The 230 V supply enters a servo drive through an exchangeable module on its rear face. We need the module's body, 5,000 a year. Origin: centre of its bay on that face; x rearwards, y to the right as seen from behind, z up.

- Bay: 47.5 × 81 mm. M4 screws at (y −6.5, z 34.5) and (6.5, −31). Seal: 1.5 mm sponge, squeezed to 1 mm.
- Inner plug, mating blind with the drive: centred at (1.25, 8.5), its back at x 5.5, two 2.2 mm tapping screws 15 mm above and below.
- Mains inlet, facing left: snaps into an opening 6 mm (x) by 29 mm (z) in a 2 mm wall, centred at x 17, z 8.5, with its seat at y −13.5. Its flange needs a recess of 11.6 × 33 mm.
- The cord's plug latches over a ridge 0.7 mm high on the back, at x 24.

Reach at most 40 mm rearwards. Live wires run inside; no earth lead for the body. Dust and damp wiping.

Live wires behind a wall that people touch, and no earth lead: the body is moulded in flame-retardant polyamide with 30% glass, mostly with 2 mm walls.

A flat plate fills the bay and a hood stands on it, because the inlet looks sideways and needs depth behind it. The hood ends at x 24, with the latch's ridge on its back, and its back slopes away to the right, where the inlet needs no room. It stays 8 mm below the upper screw's centre, so a driver gets in straight.

The module is drawn along x. One slide from the left forms the recess and opening for the inlet. The hood's top stays plain: even a dot 1.3 mm wide and 0.4 mm deep, sunk in it, would lie across both ways and lock in the mould, and no need calls for one.

Round both M4 screws, pads 1 mm high reach through the sponge to the drive, so the screws clamp solid and the squeeze is fixed. Two bosses with 1.85 mm holes hold the inner plug at x 5.5.

The part in build123d (millimetres):

```python
"""Mains module, drawn where it sits in the drive: the brief's origin lies at (305, -39.25, 49.5), and the axes run alike. The near side is the left."""

import math
from build123d import *

GAP = 1
STOP_D = {3: 5.6, 4: 6.6}
REAR = 305
MAINS_SOCKET = (-38, 58)
MAINS_PLUG_EAR = 15
MODULE_WALL = 2
BAY_W = 47.5
BAY_Z = (9, 90)
MAINS_Y = -39.25
BAY_SCREWS, BAY_SEAT = [(-6.5, 84), (6.5, 18.5)], 312.5
HOOD, HOOD_Z = [(329, -57), (329, -50), (322.5, -34)], (40, 76)  # x, y of its back, from the inlet's side to the right flank; z of its underside and top
PLINTH_X, PLINTH_Z = 315.5, 27
HOOD_RIDGE, HOOD_RIDGE_H = (-56.2, -53, 44, 72), 0.7  # the latch of the mains cable's plug goes over the ridge
MAINS_DIMPLES, MAINS_DIMPLE = (19.5, 79.5), (4.7, 1.8, 6)  # z; length, depth and height
SHROUD = (316.2, 327.8, 41.5, 74.5)
INLET_SEAT = -52.8
MOUTH, HOOD_INSIDE = (319, 325, 43.5, 72.5), -51
CLEAR = {2.5: 2.9, 3: 3.4, 4: 4.5}
BACK = (1, 0, 0)


def outline(points, radius=0):
    """A closed outline with rounded corners; a third number gives that corner a radius of its own."""
    with BuildSketch() as sketch:
        Polygon(*[p[:2] for p in points], align=None)
        for p in points:
            if r := p[2] if len(p) > 2 else radius:
                fillet(sketch.vertices().sort_by_distance((p[0], p[1], 0))[0], r)
    return sketch.sketch


def frame(u0, u1, v0, v1, radius=0, grow=0):
    return outline([(u0 - grow, v0 - grow), (u1 + grow, v0 - grow), (u1 + grow, v1 + grow), (u0 - grow, v1 + grow)], radius)


def discs(points, d):
    with BuildSketch() as sketch:
        with Locations(*points):
            Circle(d / 2)
    return sketch.sketch


def prism(axis, sketch, start, end, taper=0):
    """The sketch (y, z for "x"; x, z for "y"; x, y for "z") extruded from start to end, narrowing by the draft angle."""
    plane, sign = {"x": (Plane.YZ, 1), "y": (Plane.XZ, -1), "z": (Plane.XY, 1)}[axis]
    way, solids = math.copysign(1, sign * (end - start)), []
    for face in sketch.faces():
        with BuildPart() as part:
            extrude(face, abs(end - start), dir=(0, 0, way))
            if taper:
                draft(part.faces().sort_by(Axis.Z)[1:-1], Plane.XY, way * taper)
        solids += part.solids()
    return Part(solids).moved(plane.offset(sign * start).location)


def pocket(axis, sketch, start, end, taper, radius=0.8):
    """A cored room: a prism whose floor is rounded."""
    with BuildPart() as part:
        add(prism(axis, sketch, start, end, taper))
        floors = part.faces().group_by({"x": Axis.X, "y": Axis.Y, "z": Axis.Z}[axis])[-1 if end > start else 0]
        fillet(floors.edges(), radius)
    return part.part


def rim_edges(part, way, least=0.8):
    """The border of all the faces that look that way; least: the cosine of how far they may lean."""
    edges = [edge for face in part.faces() if face.normal_at().dot(Vector(way)) > least for edge in face.edges()]
    return [edge for edge in edges if sum(map(edge.is_same, edges)) == 1]


def stops(axis, screws, d, bore, root, top):
    """Pads that reach through a gasket, one round each screw of size d."""
    with BuildPart() as part:
        add(prism(axis, discs(screws, STOP_D[d]), root, top, 3))
        add(prism(axis, discs(screws, bore), top, root, 3), mode=Mode.SUBTRACT)
    return part.part


def bay_screws(y):
    """y, z of the two M4 screws of a bay centred at y; with y above 0 they are mirrored."""
    return [(y - dy if y > 0 else y + dy, z) for dy, z in BAY_SCREWS]


def beside(centre, du, dv=0):
    """Two points, one on either side."""
    return [(centre[0] + side * du, centre[1] + side * dv) for side in (-1, 1)]


def bay_outline(y):
    return frame(y - BAY_W / 2, y + BAY_W / 2, *BAY_Z, 4)


def bay_opening(y, wall):
    """A bay module's room, less the bosses of its two screws."""
    (ya, za), (yb, zb) = bay_screws(y)
    y0, y1, z0, z1, half = y - BAY_W / 2 + wall, y + BAY_W / 2 - wall, BAY_Z[0] + wall, BAY_Z[1] - wall, wall + 3.2
    return [(y0, z0, 2), (yb - half, z0, 1), (yb - half, zb + half, 3), (yb + half, zb + half, 3), (yb + half, z0, 1), (y1, z0, 2),
            (y1, z1, 2), (ya + half, z1, 1), (ya + half, za - half, 3), (ya - half, za - half, 3), (ya - half, z1, 1), (y0, z1, 2)]


def hood_slope(inset=0):
    """All that lies ahead of the hood's sloping back."""
    (x0, y0), (x1, y1) = HOOD[1:]
    dx, dy = x1 - x0, y1 - y0
    return prism("z", outline([(REAR, y0 - dy), (x0 - dx - inset, y0 - dy), (x1 + dx - inset, y1 + dy), (REAR, y1 + dy)]), *BAY_Z)


def mains_body():
    """A plate with a low plinth, and on that the hood, which looks to the near side."""
    (x1, y0), _, (_, y1) = HOOD
    with BuildPart() as hood:
        add(prism("x", frame(y0, y1, *HOOD_Z, 1), BAY_SEAT, x1, 1))
        add(hood_slope(), mode=Mode.INTERSECT)
        fillet(rim_edges(hood, BACK), 0.5)
    with BuildPart() as part:
        add(prism("x", bay_outline(MAINS_Y), REAR + GAP, BAY_SEAT, 1.5))
        add(prism("x", frame(y0, y1, PLINTH_Z, HOOD_Z[1], 1), BAY_SEAT, PLINTH_X, 1))
        add(hood.part)
        add(prism("x", frame(*HOOD_RIDGE, 0.6), x1, x1 + HOOD_RIDGE_H, 10))
    return part.part


def mains_dimples(wall=0):
    """Two in the plate's near edge, open to the rear; wall: with the wall that goes round each."""
    side, (length, depth, height) = MAINS_Y - BAY_W / 2, MAINS_DIMPLE
    return [prism("x", frame(side - 3, side + depth, z - height / 2, z + height / 2, 0.6 + wall, wall), BAY_SEAT, REAR if wall else BAY_SEAT - length, 2) for z in MAINS_DIMPLES]


def mains_room():
    """It follows plate, plinth and hood, and ends behind the inlet's seat."""
    (x1, y0), _, (_, y1) = HOOD
    roof = BAY_SEAT - MODULE_WALL
    with BuildPart() as hood:
        add(prism("x", frame(HOOD_INSIDE - MODULE_WALL, y1, *HOOD_Z, 1.2, -MODULE_WALL), roof, x1, 1))
        add(hood_slope(1.1 * MODULE_WALL), mode=Mode.INTERSECT)
        fillet(rim_edges(hood, BACK), 0.8)
    with BuildPart() as part:
        add(pocket("x", outline(bay_opening(MAINS_Y, MODULE_WALL)), REAR + GAP, roof, 1.5))
        add(mains_dimples(1.6), mode=Mode.SUBTRACT)
        add(pocket("x", frame(y0, y1, PLINTH_Z, HOOD_Z[1], 1.2, -MODULE_WALL), roof, PLINTH_X - MODULE_WALL, 1))
        add(hood.part)
    return part.part


def boss_core(y, end):
    """Cores out the foot of a bay module's lower screw boss."""
    y, z = bay_screws(y)[1]
    return prism("x", frame(y - 3.2, y + 3.2, BAY_Z[0] + MODULE_WALL, z - 4.5, 0.8), REAR + GAP, end, 2)


def mains_openings():
    """In the hood's near side: the shroud, whose floor is the inlet's seat."""
    return [prism("y", frame(*SHROUD, 0.6), HOOD[0][1], INLET_SEAT, 1.5), prism("y", frame(*MOUTH, 0.8), INLET_SEAT, HOOD_INSIDE + 0.6, 1)]


MAINS_PLUG_SCREWS, MAINS_PLUG_X = beside(MAINS_SOCKET, 0, MAINS_PLUG_EAR), BAY_SEAT - MODULE_WALL


def mains_plug_holes():
    return prism("x", discs(MAINS_PLUG_SCREWS, 1.85), MAINS_PLUG_X, HOOD[2][0] - 1, 0.5)


with BuildPart() as bosses:
    add(prism("x", discs(MAINS_PLUG_SCREWS, 5.4), HOOD[1][0], MAINS_PLUG_X, 1))
    add(hood_slope(1), mode=Mode.INTERSECT)
with BuildPart() as part:
    add(mains_body())
    add([mains_room(), boss_core(MAINS_Y, BAY_SEAT - MODULE_WALL), *mains_dimples()], mode=Mode.SUBTRACT)
    add(prism("x", discs(bay_screws(MAINS_Y), CLEAR[4] + 0.2), BAY_SEAT, REAR + GAP, 1), mode=Mode.SUBTRACT)
    add(stops("x", bay_screws(MAINS_Y), 4, CLEAR[4] + 0.1, REAR + GAP, REAR))
    add(bosses.part)
    add([mains_plug_holes(), *mains_openings()], mode=Mode.SUBTRACT)

result = part.part
```
